Fingers, spatter and grinding dust must be kept off the pinion that drives a robot carriage along its rack. The guard hangs under the plate that carries the gearbox and travels with it. It bears no load but its own weight.

The datum is the pinion's axis and the plate's underside. The pinion is 114 mm over its teeth, and its end screw reaches 86.5 mm down. The rack's tooth tips run 51 mm from the axis, and the guard must leave the mesh free. The rack is 30 mm high, and its top lies 40.5 mm below the plate. The beam behind it has its face 81 mm from the axis and its top 23 mm below the plate; the guide on the beam begins at 115 mm. The plate itself ends 93 mm from the axis on this side. The ledge under the rack begins at 62 mm, and its screw heads, 83 to 96 mm below the plate, at 54 mm. The plate has four M6 threads, 76 mm either way along the rail, two of them 30 mm toward the rack and two 40 mm away from it.

On the side away from the rack, fixed stands pass 81 mm from the axis. Along the rail, a lubricating wheel begins 92 mm from the axis at pinion height. Yearly need: 300.

A light cover with one open side is a folding job. I use 1.52 mm DC01 sheet, laser cut, bent seven times and powder coated.

Four bends make a hat: two feet on the plate, two sides and a floor. The fifth turns up the back wall. The inside is 125 mm along the rail, which leaves 5.5 mm beside the teeth. The back wall and the floor keep the same 5.5 mm from the teeth and the end screw. Outside, the box reaches 64 mm from the axis, so it passes the stands with 17 mm to spare.

Up to 3 mm above the rack, the side toward it stays open. Its edges stop 48 mm from the axis, 3 mm short of the rack's teeth.

Sides that stop there all the way up do not keep fingers off the pinion. Above the rack they leave an opening 40 mm high and 33 mm wide that leads to the mesh, and so does the 22 mm slot between the plate's edge and the guide, over the top of the beam. So above the rack each side runs on to 62 mm from the axis and there, with one more bend, turns in to within 1 mm of the other. The two make a wall in front of the mesh, 3.5 mm clear of the pinion's teeth; its lower edge lies 37.5 mm below the plate, 3 mm above the rack, and its upper edge 3.5 mm below the plate. Since the wall lies over the rack, the guard is screwed on before the carriage is set down on the rail, and it comes off only with the carriage clear of the rack.

Below the rack a gap of 14 mm stays open to the ledge, and a finger fits through it to the mesh. A lip on the guard itself would strike the rack as the carriage is set down. I therefore ask the carriage's designer for a stepped strip of the same sheet, 128 mm long, to be screwed under the floor once the carriage is on the rail and stands between two of the ledge's screws. It steps up 49.5 mm from the axis, 3 mm clear of the ledge's screw heads. The underside of its lip lies 78 mm below the plate, 5 mm above those heads, and the lip ends 59 mm from the axis, 3 mm short of the ledge. For its screws the floor has two self-clinching M4 nuts, 40 mm either way along the rail and 36 mm toward the rack; they are pressed in before bending, and their threads are plugged for the coating. Until the strip is on, the guard does not keep fingers out from below, and the carriage must not run under power.

At the two back corners the sides and the wall stop short of each other. Without those notches the sheet would jam where the bends meet.

The model, in FreeCAD:

```python
"""Pinion guard, drawn where it sits on the rail: X runs along the rail, the rack lies toward +Y, and Z is up from the floor.
The pinion's axis is at DRIVE, and the plate's underside at DRIVE_Z."""

import math
import FreeCAD as App
import Part
from FreeCAD import Vector

SKIM = 2.5  # is milled off the seats of rolled tube, channel and plate
CLEAR = {3: 3.4, 4: 4.5, 5: 5.5, 6: 6.6, 8: 9, 10: 11, 12: 13.5, 16: 18}
THIN = 1.52
PINION_MODULE, PINION_TEETH = 3, 36
GAUGE = 620
BEAM_W = 101.6
BEAM_H = 152.4
BED_SEAT, GUIDE_SHOULDER = 16.5, 3.5  # the sleepers' milled seats, and the edge that the guide lies against
BEAM_LOW = BED_SEAT - SKIM
BEAM_TOP = BEAM_LOW + BEAM_H - GUIDE_SHOULDER
BEAM_IN = GAUGE / 2 - BEAM_W / 2 + SKIM
BLOCK_H = 45
RACK = 30
RACK_Z = 134
BLOCK_SHOULDER = 2.5
BOGIE_Z = BEAM_TOP + BLOCK_H - BLOCK_SHOULDER
DRIVE = (-840, BEAM_IN - RACK + PINION_MODULE - PINION_MODULE * PINION_TEETH / 2)
DRIVE_T = 15.88


def point(axis, spot, level):
    u, v = spot[0], spot[1]
    return Vector(*{"X": (level, u, v), "Y": (u, level, v), "Z": (u, v, level)}[axis])


def grid(us, vs):
    return [(u, v) for u in us for v in vs]


def around(centre, spots):
    return [(centre[0] + u, centre[1] + v) for u, v in spots]


def rounded(axis, corners, level):
    """The face inside a line of square corners (spot, radius); a radius of 0 leaves the corner sharp."""
    ends, arcs = [], []
    for k, (corner, r) in enumerate(corners):
        before = (corners[k - 1][0] - corner).normalize()
        after = (corners[(k + 1) % len(corners)][0] - corner).normalize()
        middle = corner + (before + after) * (r * (1 - math.sqrt(0.5)))
        come, mid, go = [point(axis, p, level) for p in (corner + before * r, middle, corner + after * r)]
        ends.append((come, go))
        arcs.append(Part.Arc(come, mid, go).toShape() if r else None)
    edges = []
    for k, arc in enumerate(arcs):
        if arc:
            edges.append(arc)
        edges.append(Part.LineSegment(ends[k][1], ends[(k + 1) % len(ends)][0]).toShape())
    return Part.Face(Part.Wire(edges))


def folded(axis, line, thickness, start, end, radius=None):
    """Sheet bent square along a line of corners; the metal lies to the left of the line."""
    radius = radius or thickness
    line = [Vector(u, v, 0) for u, v in line]
    runs = [(b - a).normalize() for a, b in zip(line, line[1:])]
    lefts = [Vector(-run.y, run.x, 0) for run in runs]
    mitres = [lefts[0], *(a + b for a, b in zip(lefts, lefts[1:])), lefts[-1]]
    other = [corner + mitre * thickness for corner, mitre in zip(line, mitres)]
    near, far = [(line[0], 0)], [(other[0], 0)]
    for k in range(1, len(line) - 1):
        turns_left = runs[k - 1].cross(runs[k]).z > 0
        near.append((line[k], radius + thickness * turns_left))
        far.append((other[k], radius + thickness * (not turns_left)))
    near.append((line[-1], 0))
    far.append((other[-1], 0))
    return rounded(axis, near + far[::-1], start).extrude(point(axis, (0, 0), end - start))


def pierced(spots, d, start, end):
    return [Part.makeCylinder(d / 2, end - start, Vector(u, v, start)) for u, v in spots]


DRIVE_Z = BOGIE_Z - DRIVE_T
GUARD_HALF, GUARD_FOOT, GUARD_Y, GUARD_LOW = 64, 22, (DRIVE[1] - 64, BEAM_IN - RACK - 3), RACK_Z - 38
GUARD_SCREWS = around(DRIVE, grid((-GUARD_HALF - 12, GUARD_HALF + 12), (-40, 30)))
GUARD_FRONT, GUARD_SILL = DRIVE[1] + 62, RACK_Z + RACK / 2 + 3  # face and lower edge of the wall over the rack
GUARD_NUTS, NUT_HOLE = around(DRIVE, grid((-40, 40), (36,))), 5.4  # self-clinching M4 nuts, for the strip that closes the gap below the rack

x, (back, front), ease = DRIVE[0], GUARD_Y, 2 * THIN + 0.5
left, right, under = x - GUARD_HALF, x + GUARD_HALF, DRIVE_Z - THIN
hat = folded("Y", [(left - GUARD_FOOT, under), (left, under), (left, GUARD_LOW), (right, GUARD_LOW), (right, under), (right + GUARD_FOOT, under)], THIN, back + ease, front)
wall = folded("X", [(back, under - 2), (back, GUARD_LOW), (front, GUARD_LOW)], THIN, left + ease, right - ease)
# Above the rack the sides run on and turn in, and keep fingers off the mesh
turned_in = [folded("Z", line, THIN, GUARD_SILL, under - 2) for line in ([(x - 0.5, GUARD_FRONT), (left, GUARD_FRONT), (left, front - 10)],
                                                                         [(right, front - 10), (right, GUARD_FRONT), (x + 0.5, GUARD_FRONT)])]

holes = pierced(GUARD_SCREWS, CLEAR[6], under, DRIVE_Z) + pierced(GUARD_NUTS, NUT_HOLE, GUARD_LOW, GUARD_LOW + THIN)
result = hat.multiFuse([wall, *turned_in]).removeSplitter().cut(holes).removeSplitter()
Part.show(result)
```
